The cap joins the shaft, the magnet ring and the propeller of an outrunner into one rotor. 20,000 a year. Heights are from the motor's foot, on the axis.

- Shaft: 5.03 mm in diameter above a 6.5 mm collar, whose top is at 14.4.
- Steel ring: 28 mm outside, 25.8 mm bore, top face at 13.6. It is bonded to the cap.
- Fourteen magnets line the ring, each 17 degrees wide, with their tops at 12.7. They repel and attract each other while the adhesive sets, so they need spacing.
- Standing parts inside: coils up to 13.75, and an iron core 23 mm across.
- Propeller: its hub sits at height 18 and is clamped with 500 N. The torque is 0.2 N m.

Speeds reach 34,000 rpm under load and more without. The coils need air. Weight counts.

Speed and weight call for a strong light metal, and all the fits are round. I turn the cap from 7075-T6, mill the openings and anodise it.

The 5 mm bore presses on the 5.03 mm shaft, and the clamped propeller holds the cap down on the collar. The ceiling at 14.4 clears the coils by 0.65 mm. A 25.76 mm spigot centres the steel ring and leaves a film for adhesive. Below it, fourteen pockets 17.3 degrees wide form a comb 1 mm deep, which spaces the magnets while they are bonded.

Six wide slots run out through the upper rim, with six narrow ones between them, for air and less weight. The rim stays a closed ring below them. The propeller's seat is 9 mm across. Its six vee notches, only 0.25 mm deep, bite into the hub and leave about 33 mm² to bear on: 500 / 33 = 15 MPa.

The part in FreeCAD (millimetres):

```python
"""Bell cap."""

import math
import FreeCAD as App
import Part
from FreeCAD import Vector

GLUE_GAP = 0.04
POLES = 14
MAGNET_ARC = 17
BELL_D = 28
RING_BORE = 25.8
RING_TOP = 13.6
SPIGOT_H, CAP_RECESS_D, CAP_CEILING = 0.9, 23.8, 14.4
COMB_H, POCKET_ARC, LEAD_IN = 1, MAGNET_ARC + 0.3, 0.2  # teeth under the spigot space the magnets
RIM_TOP, RIM_CHAMFER, CONE_D, CONE_TOP, SEAT_D, SEAT_Z = 16, 0.9, 23.6, 17.3, 9, 18
CAP_SLOTS, WIDE_SLOT_AT, WIDE_SLOT_W, WIDE_SLOT_MOUTH = 6, 8.6, 2.9, 4.5
NARROW_SLOT, NARROW_W, NOTCH_AT, NOTCH_Z, GRIP_W, GRIP_DEPTH = (6.6, 10.2), 1.5, 12.6, 15, 0.5, 0.25
SLOT_FLOOR = CAP_CEILING - 0.1
PROP_BORE = 5


def polygon(points):
    """A face through points (x, y, z)."""
    corners = [Vector(*p) for p in points]
    return Part.Face(Part.makePolygon(corners + corners[:1]))


def around(shape, count, start_angle=0):
    """Copies of a shape, evenly spaced about the z axis."""
    return [shape.rotated(Vector(0, 0, 0), Vector(0, 0, 1), start_angle + i * 360 / count) for i in range(count)]


SPIGOT_D, SPIGOT_Z = RING_BORE - GLUE_GAP, RING_TOP - SPIGOT_H
COMB_Z = SPIGOT_Z - COMB_H
CAP_TOP = [(SEAT_D / 2 - 0.15, SEAT_Z), (SEAT_D / 2, SEAT_Z - 0.15), (SEAT_D / 2, CONE_TOP), (CONE_D / 2, RIM_TOP), (BELL_D / 2 - RIM_CHAMFER, RIM_TOP), (BELL_D / 2, RIM_TOP - RIM_CHAMFER)]
CAP_UNDERSIDE = [(BELL_D / 2, RING_TOP), (SPIGOT_D / 2, RING_TOP), (SPIGOT_D / 2, COMB_Z + LEAD_IN), (SPIGOT_D / 2 - LEAD_IN, COMB_Z), (CAP_RECESS_D / 2, COMB_Z),
                 (CAP_RECESS_D / 2, CAP_CEILING), (PROP_BORE / 2 + 0.3, CAP_CEILING), (PROP_BORE / 2, CAP_CEILING + 0.3)]


def magnet_pocket():
    """Between two teeth of the comb, along +x."""
    slope = math.tan(math.radians(POCKET_ARC / 2))
    corners = ((CAP_RECESS_D / 2 - 2, -1), (BELL_D / 2 + 1, -1), (BELL_D / 2 + 1, 1), (CAP_RECESS_D / 2 - 2, 1))
    return polygon([(x, side * slope * x, COMB_Z) for x, side in corners]).extrude(Vector(0, 0, COMB_H))


def wide_slot():
    """Along +x, widening out through the rim."""
    inner, outer = WIDE_SLOT_AT - WIDE_SLOT_W / 2, BELL_D / 2 + 2
    slot = polygon([(inner, -WIDE_SLOT_W / 2, SLOT_FLOOR), (outer, -WIDE_SLOT_MOUTH / 2, SLOT_FLOOR),
                    (outer, WIDE_SLOT_MOUTH / 2, SLOT_FLOOR), (inner, WIDE_SLOT_W / 2, SLOT_FLOOR)]).extrude(Vector(0, 0, SEAT_Z - SLOT_FLOOR))
    inner_corners = [e for e in slot.Edges if e.BoundBox.ZLength > 1 and e.CenterOfMass.x < WIDE_SLOT_AT]
    return slot.makeFillet(1.5, inner_corners)


def narrow_slot(start, end, floor):
    """Along +x with round ends centred at start and end, from floor up to the seat."""
    r = NARROW_W / 2
    outline = Part.Wire([
        Part.LineSegment(Vector(start, -r, floor), Vector(end, -r, floor)).toShape(),
        Part.Arc(Vector(end, -r, floor), Vector(end + r, 0, floor), Vector(end, r, floor)).toShape(),
        Part.LineSegment(Vector(end, r, floor), Vector(start, r, floor)).toShape(),
        Part.Arc(Vector(start, r, floor), Vector(start - r, 0, floor), Vector(start, -r, floor)).toShape(),
    ])
    return Part.Face(outline).extrude(Vector(0, 0, SEAT_Z - floor))


profile = CAP_UNDERSIDE[::-1] + CAP_TOP[::-1] + [(PROP_BORE / 2, SEAT_Z)]
cap = polygon([(x, 0, z) for x, z in profile]).revolve(Vector(0, 0, 0), Vector(0, 0, 1), 360)

cap = cap.cut(around(wide_slot(), CAP_SLOTS))
cap = cap.cut(around(narrow_slot(*NARROW_SLOT, SLOT_FLOOR), CAP_SLOTS, 180 / CAP_SLOTS))
cap = cap.cut(around(narrow_slot(NOTCH_AT, NOTCH_AT + 4, NOTCH_Z), CAP_SLOTS, 180 / CAP_SLOTS))

# vee notches that bite into the propeller's hub
notch_x = PROP_BORE / 2 - 0.5
notch = polygon([(notch_x, 0, SEAT_Z - GRIP_DEPTH), (notch_x, GRIP_W, SEAT_Z + GRIP_DEPTH), (notch_x, -GRIP_W, SEAT_Z + GRIP_DEPTH)])
notch = notch.extrude(Vector((SEAT_D - PROP_BORE) / 2 + 1, 0, 0))
cap = cap.cut(around(notch, CAP_SLOTS))

cap = cap.cut(around(magnet_pocket(), POLES, MAGNET_ARC / 2))

result = cap.removeSplitter()
Part.show(result)
```
